This piece hangs a pump casing under a motor and closes the casing's top. z = 0 is the underside of the tank plate; up is positive.

**Above:** the motor's flange at z = 17, 160 mm across, with a 110 x 3.5 mm spigot pointing down and four M8 threads on a 130 mm circle. The screws come from below, through the plate, which is 4.76 mm thick with a 104 mm bore. The plate comes in two halves, split across the bore; they go on round the tube, between its flanges, and are butt welded and ground flush.

**Below:** the casing's joint face at z = -210, with a bore of 122 mm and four M8 threads on 185 mm, in line with the motor's. The impeller's back vanes reach z = -227; its 36 mm hub reaches -219.

**Inside:** a 27 mm shaft with a 44 mm splash ring at -33. A throttle bush, 35.06 mm outside, sits from -215 to -192, its 40 x 2 mm collar below. Leakage past it must drain into the tank.

Casing pressure is 2.8 bar, in water-based coolant. Yearly need: 3,000.

One casting does both jobs: a tube with a flange at each end, whose floor is the casing's cover. Grey iron is sand cast with a core, then turned so that both centring diameters and the bush seat share an axis.

- **Tube:** 97 mm outside, 83 mm bore. It passes the plate's bore with its 3 mm fillet.
- **Windows:** two pairs, 45 x 49 mm, at z = -33 and -170. The lower pair drains the leakage, and all four carry the core in the mould.
- **Floor:** a spigot of 121.95 mm reaches to -226, 1 mm above the back vanes. A 48 mm recess clears the hub, and a boss lengthens the bush seat to 23 mm.
- **Foot:** 9 mm thick. Each bolt takes 0.82 kN at 31.5 mm from the spigot. Over a 96 mm arc that is 25,800 / (96 x 9² / 6) = 20 MPa, low for grey iron.
- **Head:** its recess is 4 mm deep, so the motor's 3.5 mm spigot never bottoms.

CAD program (CadQuery, mm):

```python
"""Column."""

import math
import cadquery as cq

JOINT_Z = -210
MOTOR_Z = 17
PLAY = 0.05  # off each spigot
RIM_BEVEL = 1  # breaks the edge where a turned face runs out on a cast rim
CLEAR = {4: 4.5, 5: 5.5, 6: 6.6, 8: 9}
PLATE_T = 4.76
COLUMN_D, COLUMN_BORE, HEAD_D, FOOT_D, FOOT_T = 97, 83, 146, 180, 9
FOOT_PCD, LUG_R, FOOT_FILLET, HEAD_FILLET = 185, 9.5, 4, 3
WINDOW_L, WINDOW_W, WINDOW_ZS = 49, 45, (-33, -170)
FLANGE_PCD = 130
FLANGE_SPIGOT = 110
FLANGE_SPIGOT_H = 3.5
RECESS_Z = MOTOR_Z - FLANGE_SPIGOT_H - 0.5
SPIGOT_D, SPIGOT_Z, HUB_ROOM, BOSS_D, BOSS_Z = 122, JOINT_Z - 16, 48, 50, -192
BUSH_Z = JOINT_Z - 5
BUSH_D = 35


def turned(*points):
    """A body of revolution through (r, z) or (r, z, corner radius)."""
    outline = [p[:2] for p in points]
    section = cq.Sketch().polygon(outline + outline[:1])
    for r, z, radius in (p for p in points if len(p) == 3):
        corner = cq.selectors.NearestToPointSelector((r, z, 0))
        section = section.reset().vertices(corner).fillet(radius)
    section.reset()
    return cq.Workplane("XZ").placeSketch(section).revolve(360, (0, 0, 0), (0, 1, 0))


def foot():
    body = (
        cq.Workplane("XY", origin=(0, 0, JOINT_Z))
        .circle(FOOT_D / 2)
        .extrude(FOOT_T)
        .polarArray(FOOT_PCD / 2, 0, 360, 4)
        .circle(LUG_R)
        .extrude(FOOT_T)
    )
    return (
        body.edges("|Z")
        .filter(lambda e: math.hypot(e.Center().x, e.Center().y) < FOOT_PCD / 2)
        .fillet(12)
        .faces("|Z")
        .edges()
        .chamfer(RIM_BEVEL)
    )


def column_inside(top=MOTOR_Z):
    floor = JOINT_Z + FOOT_T
    room = turned((0, BOSS_Z), (BOSS_D / 2, BOSS_Z, 2), (BOSS_D / 2 + 1, floor, 3), (COLUMN_BORE / 2, floor, 4), (COLUMN_BORE / 2, top), (0, top))
    windows = (
        cq.Workplane("YZ")
        .pushPoints([(0, z) for z in WINDOW_ZS])
        .slot2D(WINDOW_L, WINDOW_W, 90)
        .extrude(COLUMN_D, both=True)
    )
    return room.union(windows)


r, spigot, back = COLUMN_D / 2, (SPIGOT_D - PLAY) / 2, JOINT_Z + FOOT_T
column = (
    foot()
    .union(turned((0, SPIGOT_Z), (spigot, SPIGOT_Z), (spigot, back), (r, back, FOOT_FILLET), (r, PLATE_T, HEAD_FILLET), (HEAD_D / 2, PLATE_T),
                  (HEAD_D / 2, MOTOR_Z), (FLANGE_SPIGOT / 2, MOTOR_Z), (FLANGE_SPIGOT / 2, RECESS_Z), (0, RECESS_Z)))
    .cut(column_inside())
)
column = column.faces("<Z").workplane(origin=(0, 0, SPIGOT_Z)).cboreHole(BUSH_D, HUB_ROOM, BUSH_Z - SPIGOT_Z)
for pcd, z in ((FOOT_PCD, back), (FLANGE_PCD, MOTOR_Z)):
    column = (
        column.copyWorkplane(cq.Workplane("XY", origin=(0, 0, z)))
        .polarArray(pcd / 2, 0, 360, 4)
        .hole(CLEAR[8], MOTOR_Z)
    )

result = column
```
